An 80 mm fan draws hot air out of a lamp's duct. Design the piece that holds the fan and joins it to the duct.

Datum: lamp axis at the bench's top; x right, y rear, z up.
- The fan weighs 85 g. Its inlet face lies at x = -82.7, with its centre at y = 8, z = 32. The bore is 76 mm. Four holes on a 71.5 mm square take 4.8 mm tapping screws with heads 4 mm high, driven from the right.
- The bench's left edge is at x = -76. It has M3 threads at (-63.2, -2) and (-63.2, 18), reached only from above.
- The duct is open on its left, at x = -40. Its front and rear walls are 62 mm apart inside and 111 mm high, and end at x = -36.8. Lips on them, with their left faces at x = -39.8, close the sides out to y = ±52.5, up to z = 74.
- Above the fan's passage, the duct's left side needs a wall.
- A plastic cover's edge lies at x = -43, up to 110 mm high.
- The air is at about 59 °C.
- 1,000 a year.

Fan mount, air passage and the missing piece of duct wall can all be folded from one sheet. I use 1.5 mm aluminium 5052, laser cut, bent and anodised black.

The fan's plate has a 76 mm hole, equal to the fan's bore. Two sides and a roof run 41 mm from it to the duct's lips, over the bench. At its end the roof turns up to 111 mm and forms the duct's left wall, 1.5 mm clear of the plastic cover.

The foot is a 32 mm wide tab bent out of the fan's opening. It lies edge-on to the air, so it blocks little. Two 7 mm holes in the roof let its M3 screws and their key through from above.

The lower fan screws lie 3.75 mm below the bench's top, so the plate hangs down past the bench's edge. It stands 5.2 mm from that edge, and the 4 mm screw heads clear it by 1.2 mm. The bracket must therefore be set with care.

Without tape, the passage leaks. The 5.2 mm gap at the bench's edge is open from below on both sides of the foot, 2.1 mm slits run along the corners between the roof and the sides, and 3.2 mm slits stay between the left wall and the duct's front and rear walls, and between the roof and the rear lip. The two 7 mm holes in the roof are open too. The fan so draws less air past the lamp. I therefore close them all with aluminium tape 25 mm wide, whose acrylic adhesive bears well over 59 °C. The holes are taped once the foot's screws are in. The gap at the bench's edge is taped from the bench's underside to the plate, and at its front and rear ends, before the bench goes into the housing. On the underside and on the plate the tape has about 10 mm each to hold on.

Clearances of 0.5 mm under the sides and 0.2 mm at the lips stay open. They come to 2 x (36 x 0.5 + 73.5 x 0.2) = 65 mm², 1.4% of the bore's area. Whoever takes the bracket off must peel the tape and stick on new.

CAD program (build123d, mm):

```python
"""Fan bracket. A tunnel from the fan to the lamp's duct; its roof turns up as the duct's fourth wall.
Aluminium tape 25 wide closes its slits, the key's holes and the gap at the bench's edge.

The origin is on the fan's axis, in the plate's right face: (-81.2, 8, 32) from the brief's datum.
Here x points to the rear, y up and z to the right.
"""

from math import radians, tan
from build123d import *

GRILLE = (153, 177)
AXIS_X = -70
LAMP_Y = 145
BENCH_Z = 145
DUCT_W, DUCT_L, DUCT_H, DUCT_T, TUNNEL = 80, 62, 111, 1.5, 84
FAN_X = -151.2
FAN_BORE = 76
FAN_SCREWS, FAN_FEET = [(x, y) for x in (-35.75, 35.75) for y in (-35.75, 35.75)], [(FAN_X + 18, GRILLE[0] + y) for y in (-10, 10)]
CENTRE = [(0, 0)]
CUT = Mode.SUBTRACT


def outline(points):
    """A face through (x, y) or, with a rounded corner, (x, y, radius)."""
    face = Face(Wire.make_polygon([p[:2] for p in points]))
    for x, y, radius in (p for p in points if len(p) == 3):
        face = face.fillet_2d(radius, [face.vertices().sort_by_distance((x, y, 0))[0]])
    return face if face.normal_at().Z > 0 else -face


def prism(points, z0, z1, on=Plane.XY, mode=Mode.ADD):
    extrude(on.offset(z0) * outline(points), z1 - z0, mode=mode)


def slab(w, l, z0, z1, at=CENTRE, on=Plane.XY, r=0, taper=0, mode=Mode.ADD):
    """Rectangles w x l at z0, drawn to z1."""
    with BuildSketch(on.offset(z0)) as s, Locations(*at):
        RectangleRounded(w, l, r) if r else Rectangle(w, l)
    extrude([face if z1 > z0 else -face for face in s.sketch.faces()], abs(z1 - z0), taper=taper, mode=mode)


def boss(d, z0, z1, at=CENTRE, on=Plane.XY, taper=0, mode=Mode.ADD):
    """Circles of d at z0, drawn to z1."""
    length, feet = abs(z1 - z0), [Plane(on.from_local_coords((x, y, z0)), on.x_dir, on.z_dir * (z1 - z0)) for x, y in at]
    add([Solid.make_cone(d / 2, d / 2 - length * tan(radians(taper)), length, foot) if taper else Solid.make_cylinder(d / 2, length, foot) for foot in feet], mode=mode)


def hole(d, z0, z1, at=CENTRE, on=Plane.XY, taper=0):
    boss(d, z0, z1, at, on, taper, CUT)


def fold(x, y, turn, width, t, angle=90, on=Plane.XY):
    """A bend of radius t up from the edge of a sheet that lies under a plane; gives the inner plane of the wall after it."""
    root = on.location * Pos(x, y, t) * Rot(0, 0, turn)
    revolve(root * Pos(0, 0, -1.5 * t) * Face.make_rect(width, t, Plane.XZ), Axis(root.position, Plane(root).x_dir), angle)
    return Plane(root * Rot(angle, 0, 0) * Pos(0, 0, -t))


def flange(x, y, turn, width, t, height, wide=None, angle=90, on=Plane.XY):
    """A bend and a plain wall, height from the sheet's top face."""
    wall = fold(x, y, turn, width, t, angle, on)
    slab(wide or width, height - t, 0, -t, [(0, (height - t) / 2)], wall)
    return wall


def reverse(wall, t):
    """The other face of a sheet, for a bend the other way."""
    return Plane(wall.offset(-t).origin, -wall.x_dir, -wall.z_dir)


t, seat, half, length = DUCT_T, BENCH_Z - GRILLE[1] - DUCT_T, TUNNEL / 2, AXIS_X - DUCT_W / 2 - FAN_X
with BuildPart() as p:
    prism([(-half, -48, 3), (half, -48, 3), (half, half), (-half, half)], -t, 0)
    hole(FAN_BORE, 0, -t)
    slab(38, 12, 0, -t, [(0, seat + 4)], r=1, mode=CUT)
    slab(32, 6, 0, -t, [(0, seat - 3)])
    hole(5, 0, -t, FAN_SCREWS)
    flange(0, seat, 0, 32, t, 25.5)
    for s in (-1, 1):
        flange(s * half, (half + seat + 2) / 2, -90 * s, half - seat - 2, t, length)
    roof = flange(0, half, 0, TUNNEL, t, length - 2 * t)
    flange(GRILLE[0] - LAMP_Y, length - 3 * t, 0, DUCT_L + 2 * t, t, DUCT_H + seat - half - t, on=reverse(roof, t))
    for d, y in ((3.4, seat + t), (7, half + t)):  # the key passes through the roof
        hole(d, -y, -y - t, [(v - GRILLE[0], u - FAN_X) for u, v in FAN_FEET], Plane.XZ)

result = p.part
```
